- Function: shield the seal and screws of a robot's forearm-roll reducer from weld spatter.
- Datum: the housing's front rim and the roll axis. The rim is flat, 112 mm inside and about 133 mm outside, with four M3 threads on a 124 mm circle.
- Twelve screw heads on a 102 mm circle stand 2 mm proud of the rim. They are 7 mm across.
- The reducer's output, 86 mm diameter, turns ±180° in the middle and projects 12 mm.
- The forearm turns with it; its rear face is 7 mm in front of the rim.
- A 4 mm gauge pin must pass along the axis at radius 61.5 mm, straight below the roll axis and midway between the two lower threads.
- 120 a year, beside a welding torch.

Everything must fit within 7 mm, and the forearm turns just in front. I make the ring 6 mm thick, which leaves 1 mm of running gap. It is turned from 6061 tube, which wastes little metal, and painted.

The back is bored to 112 mm for the first 3 mm, to clear the reducer's screw heads by 1 mm. The front 3 mm closes in to 87 mm, half a millimetre from the turning output all round. Spatter would have to pass that narrow slit to reach the seal.

The outside is 134 mm, to cover the rim. No screw may stand proud, so the four M3 heads sit in pockets 3.2 mm deep, with 2.8 mm of metal under them. A 5 mm hole at radius 61.5 lets the 4 mm gauge pin through without guiding it; the housing does that.

The model, in build123d:

```python
"""J4 cover ring."""

import math
from collections import namedtuple
from build123d import *

LEAD = 0.5  # lead-in chamfer
GROOVE_W = 3
WRIST_ZERO_PIN = 4
CLEAR = {3: 3.4, 4: 4.5, 5: 5.5, 6: 6.6, 8: 9, 10: 11, 12: 13.5, 16: 18}
HEAD = {3: 5.5, 4: 7, 5: 8.5, 6: 10, 8: 13, 10: 16, 12: 18, 16: 24}  # ISO 4762
Wave = namedtuple("Wave", "length output body flange z0 z1 pilot case_bolts output_bolts ratio name")
WAVE_25 = Wave(52, 86, 110, 110, 14, 34, 86, (12, 102, 4, 15), (8, 64, 5, 22.5), 50, "hollow strain wave reducer size 25, 50:1")
J4_RING_D, J4_RING_T, J4_RING_GRIP, J4_RING_BOLTS = 134, 6, 2.8, (4, 124, 3, 45)
J4_ZERO_R = 61.5
HERE = Location()
CUT = Mode.SUBTRACT


def up(z):
    return Pos(0, 0, z)


def polar(r, angle):
    return r * math.cos(math.radians(angle)), r * math.sin(math.radians(angle))


def many(at):
    return at if isinstance(at, list) else [at]


def each(places, shift):
    return [at * then for at in many(places) for then in many(shift)]


def spots(at, points):
    return each(at, [Pos(x, y) for x, y in points])


def ring(at, bolts):
    count, circle, _, first = bolts
    return spots(at, [polar(circle / 2, first + 360 * k / count) for k in range(count)])


def disc(d):
    with BuildSketch() as sketch:
        Circle(d / 2)
    return sketch.sketch


def oblong(w, h, r=0):
    with BuildSketch() as sketch:
        RectangleRounded(w, h, r) if r else Rectangle(w, h)
    return sketch.sketch


def pad(at, sketch, height, edge=0, slope=0, mode=Mode.ADD):
    """Extrudes a sketch from each place, with draft and a rounded far edge if given."""
    with BuildPart() as lump:
        extrude(sketch, amount=height, dir=(0, 0, 1))
        if slope:
            draft([f for f in lump.faces() if abs(f.normal_at().Z) < 0.5], Plane.XY, math.copysign(slope, height))
        if edge:
            fillet(lump.edges().group_by(Axis.Z)[-1 if height > 0 else 0], edge)
    add([place * lump.part for place in many(at)], mode=mode)


def rod(at, d, height, mode=Mode.ADD):
    pad(at, disc(d), height, mode=mode)


def contour(steps, side, lead=LEAD):
    """The (r, z) corners of a row of (diameter, length) steps, with each free edge chamfered. side: 1 outside, -1 inside."""
    points, z = [], 0
    for k, (d, length) in enumerate(steps):
        r = d / 2
        free = [lead and d > 0 and (not 0 <= n < len(steps) or side * (d - steps[n][0]) > 3 * lead) for n in (k - 1, k + 1)]
        points += [(r - side * lead, z), (r, z + lead)] if free[0] else [(r, z)]
        z += length
        points += [(r, z - lead), (r - side * lead, z)] if free[1] else [(r, z)]
    return points


Turned = namedtuple("Turned", "steps bores lead", defaults=((), LEAD))


def spin(points, at=HERE, mode=Mode.ADD):
    """Revolves an (r, z) outline about the place's axis."""
    with BuildPart() as lump:
        with BuildSketch(Plane.XZ):
            Polygon(*points, align=None)
        revolve(axis=Axis.Z)
    add([place * lump.part for place in many(at)], mode=mode)


def turn(shape, at=HERE):
    length = sum(step[1] for step in shape.steps)
    spin(contour(shape.steps, 1, shape.lead) + contour(shape.bores or [(0, length)], -1, shape.lead)[::-1], at)


Feature = namedtuple("Feature", "kind name places size depth over lead pitch", defaults=(0, 0, 0))


def pocket(name, at, size, depth, over=0):
    return Feature("pocket", name, many(at), size, depth, over)


def drilled(name, at, d, depth):
    return Feature("drill", name, many(at), d, depth)


def pilot_hole(feature):
    """Diameter and full depth of the drill that goes before a tap or reamer."""
    if feature.kind == "tap":
        return round(feature.size - feature.pitch + 0.01, 1), feature.depth + 2 * feature.pitch
    return (feature.size - 0.2, feature.depth + 0.5) if feature.kind == "ream" else (feature.size, feature.depth)


def machine(features):
    for f in features:
        if f.kind == "groove":
            inner, outer = (f.size - GROOVE_W) / 2, (f.size + GROOVE_W) / 2
            spin([(inner, -f.depth), (outer, -f.depth), (outer, 0), (inner, 0)], f.places, CUT)
            continue
        sketch = oblong(*f.size) if isinstance(f.size, tuple) else disc(f.size)
        pad(each(f.places, up(f.over)), sketch, -f.over - f.depth, mode=CUT)
        if f.kind in ("tap", "ream"):
            d, depth = pilot_hole(f)
            rod(f.places, d, -depth, CUT)
        if f.lead:
            spin([(0, -f.lead), (f.size / 2, -f.lead), (f.size / 2 + f.lead, 0), (0, 0)], f.places, CUT)


J4_RING = Turned([(J4_RING_D, J4_RING_T)], [(WAVE_25.flange + 2, J4_RING_T / 2), (WAVE_25.output + 1, J4_RING_T / 2)])
J4_RING_CUTS = [pocket("screw heads", ring(up(J4_RING_T), J4_RING_BOLTS), HEAD[3] + 1, J4_RING_T - J4_RING_GRIP),
                drilled("screws", ring(up(J4_RING_GRIP), J4_RING_BOLTS), CLEAR[3], J4_RING_GRIP),
                drilled("gauge pin", Pos(0, -J4_ZERO_R, J4_RING_T), WRIST_ZERO_PIN + 1, J4_RING_T)]
shape = J4_RING
features = J4_RING_CUTS

with BuildPart() as piece:
    turn(shape)
    machine(features)

result = piece.part
```
